Lower deck of a six-rotor aircraft, 300 a year. Datum: its centre, x right as seen from the nose, y aft, in mm.

- Six hinge blocks, 24 radially x 30, at 60° steps from +x; centred 78 out at 0° and 180°, otherwise 116. M3 holes 16 x 24.
- Spacers: M3 at (±57, ±16).
- Leg sockets: M3, 20 x 32 about (±68, ±64).
- Rail hangers below: 2.2 tapping screws at x ±29 and ±37.2, y −90 and −23.
- Circuit board: M3, 24 x 44, central.
- Battery socket: 28 x 15 at (0, −75.5), screws 38 apart.
- Battery below, 48 wide; 16 wide straps at y −49, 50, 96.
- Payload socket, 6.5 wide, tied down at (−9.75, −104).
- Aerials drop at (±68, 34). A 2 mm key passes at (±27.25, −100).

An upper deck 30 mm above shares each arm's 10.6 N m. Dry use.

The two decks turn an arm's 10.6 N m into a push and pull of at most 10,600 / 30 = 350 N. Across a 35 mm wide corner, less two screw holes, 3 mm of G10 sees 350 / (28.6 x 3) = 4 MPa. The legs, rails and battery also hang from this plate.

Everything is a through cut, so one routing set-up makes it from sheet. The outline is 180 x 245 mm. Its corners are cut square to the corner arms at 128 mm, flush with the hinge blocks' outer faces, and the sides and ends are shallow arcs.

Screw holes are 3.2 mm for M3 and 2.5 mm for the tapping screws. Six 20 x 3 mm slots stand just outside the battery's width, so the straps drop straight down its sides. The payload socket's tie goes round the bar between two of the three nose slots. The two rear floor windows let the aerials hang, and two 4.2 mm holes pass the key.

The model, in FreeCAD:

```python
"""Bottom plate."""

import FreeCAD as App
import Part
from FreeCAD import Vector
from math import cos, radians, sin

M3_CLEAR = 3.2
TAPPING_CLEAR = 2.5
LEG_X, LEG_Y = 68, 64
SOCKET_BOLTS = (20, 32)
PLATE_W, PLATE_L, CORNER_R, CORNER_W = 180, 245, 128, 35
BOTTOM_T = 3
END_HOLE_D, END_HOLES = 4.2, [(27.5, 111.5), (34.5, 111.5), (41.5, 111.5), (26, 100)]
FLOOR_WINDOW, FLOOR_WINDOW_AT = (21, 24), (71.5, 31)
NOSE_SLOT, NOSE_SLOT_Y, NOSE_SLOT_PITCH = (24, 4.5), -101, 19.5
STANDOFF_AT = (57, 16)
ARM_COUNT = 6
BLOCK_L = 24
BLOCK_SCREWS = (16, 24)
BATTERY_LEAD_D = 5.5
RAIL_X = 35
HANGER_Y = (-90, -23)
HANGER_SIDE = 5.2
HANGER_TRAP = 5.1
HANGER_BOLT = HANGER_SIDE + HANGER_TRAP / 2
HANGER_SCREWS = (-6, 2.2)
HUB_HOLES = (24, 44)
BATTERY = (48, 165, 65)
BATTERY_Y = 23.5
STRAP_Y = (-49, 50, 96)
STRAP_SLOT = (20, 3)
MAIN_BODY = (28, 15)
MAIN_SCREWS = 38
BATTERY_BEND = 3 * BATTERY_LEAD_D
MAIN_Y = BATTERY_Y - BATTERY[1] / 2 - BATTERY_BEND
ARMS = range(ARM_COUNT)
SIDES = (-1, 1)
PITCH = 360 / ARM_COUNT
IS_SIDE = [k % 3 == 0 for k in ARMS]
EDGE = [PLATE_W / 2 if side else CORNER_R for side in IS_SIDE]


def polar(r, angle, about=(0, 0)):
    return about[0] + r * cos(radians(angle)), about[1] + r * sin(radians(angle))


def turned(point, angle):
    return polar(point[1], angle + 90, polar(point[0], angle))


def quartered(points):
    return [(sx * x, sy * y) for x, y in points for sx in SIDES for sy in SIDES]


def grid(size, about=(0, 0)):
    return [(about[0] + x, about[1] + y) for x, y in quartered([(size[0] / 2, size[1] / 2)])]


BLOCK_HOLES = grid(BLOCK_SCREWS, (-BLOCK_L / 2, 0))
FRAME_HOLES = [turned((EDGE[k] + x, y), k * PITCH) for k in ARMS for x, y in BLOCK_HOLES] + quartered([STANDOFF_AT])
LEG_HOLES = [hole for at in quartered([(LEG_X, LEG_Y)]) for hole in grid(SOCKET_BOLTS, at)]
HANGER_HOLES = [(s * (RAIL_X + x), y) for s in SIDES for y in HANGER_Y for x in HANGER_SCREWS]
KEY_HOLES = [(s * (RAIL_X - HANGER_BOLT), -END_HOLES[-1][1]) for s in SIDES]  # under two holes of the upper deck: a key reaches the rear clamp bolts of the payload tray when that is slid aft on the rails below


def arc(a, b, c):
    return Part.Arc(Vector(*a), Vector(*b), Vector(*c)).toShape()


def line(a, b):
    return Part.LineSegment(Vector(*a), Vector(*b)).toShape()


def prism(edges):
    return Part.Face(Part.Wire(edges)).extrude(Vector(0, 0, BOTTOM_T))


def plate_outline():
    side, end = (turned((CORNER_R, s * CORNER_W / 2), PITCH) for s in SIDES)
    edges = []
    for s in SIDES:
        edges += [
            arc((s * side[0], -s * side[1], 0), (s * PLATE_W / 2, 0, 0), (s * side[0], s * side[1], 0)),
            line((s * side[0], s * side[1], 0), (s * end[0], s * end[1], 0)),
            arc((s * end[0], s * end[1], 0), (0, s * PLATE_L / 2, 0), (-s * end[0], s * end[1], 0)),
            line((-s * end[0], s * end[1], 0), (-s * side[0], s * side[1], 0)),
        ]
    return edges


def window(size, radius, at):
    """Rounded rectangular opening, centred on at."""
    box = Part.makeBox(size[0], size[1], BOTTOM_T, Vector(at[0] - size[0] / 2, at[1] - size[1] / 2, 0))
    return box.makeFillet(radius, [e for e in box.Edges if e.BoundBox.ZLength > BOTTOM_T / 2])


def slot(size, at):
    """Slot along y, centred on at; size is overall length and width."""
    x, y = at
    r = size[1] / 2
    h = size[0] / 2 - r
    return prism([
        arc((x + r, y + h, 0), (x, y + h + r, 0), (x - r, y + h, 0)),
        line((x - r, y + h, 0), (x - r, y - h, 0)),
        arc((x - r, y - h, 0), (x, y - h - r, 0), (x + r, y - h, 0)),
        line((x + r, y - h, 0), (x + r, y + h, 0)),
    ])


def holes(diameter, points):
    return [Part.makeCylinder(diameter / 2, BOTTOM_T, Vector(x, y, 0)) for x, y in points]


plate = prism(plate_outline())

cuts = [window(FLOOR_WINDOW, 3, at) for at in quartered([FLOOR_WINDOW_AT])]
cuts += [slot(NOSE_SLOT, (k * NOSE_SLOT_PITCH, NOSE_SLOT_Y)) for k in (-1, 0, 1)]
cuts += [slot(STRAP_SLOT, (s * (BATTERY[0] + STRAP_SLOT[1]) / 2, y)) for s in SIDES for y in STRAP_Y]
cuts.append(window((MAIN_BODY[0] + 0.4, MAIN_BODY[1] + 0.4), 2, (0, MAIN_Y)))
cuts += holes(M3_CLEAR, FRAME_HOLES + LEG_HOLES + grid(HUB_HOLES) + [(s * MAIN_SCREWS / 2, MAIN_Y) for s in SIDES])
cuts += holes(TAPPING_CLEAR, HANGER_HOLES)
cuts += holes(END_HOLE_D, KEY_HOLES)

result = plate.cut(cuts)
Part.show(result)
```
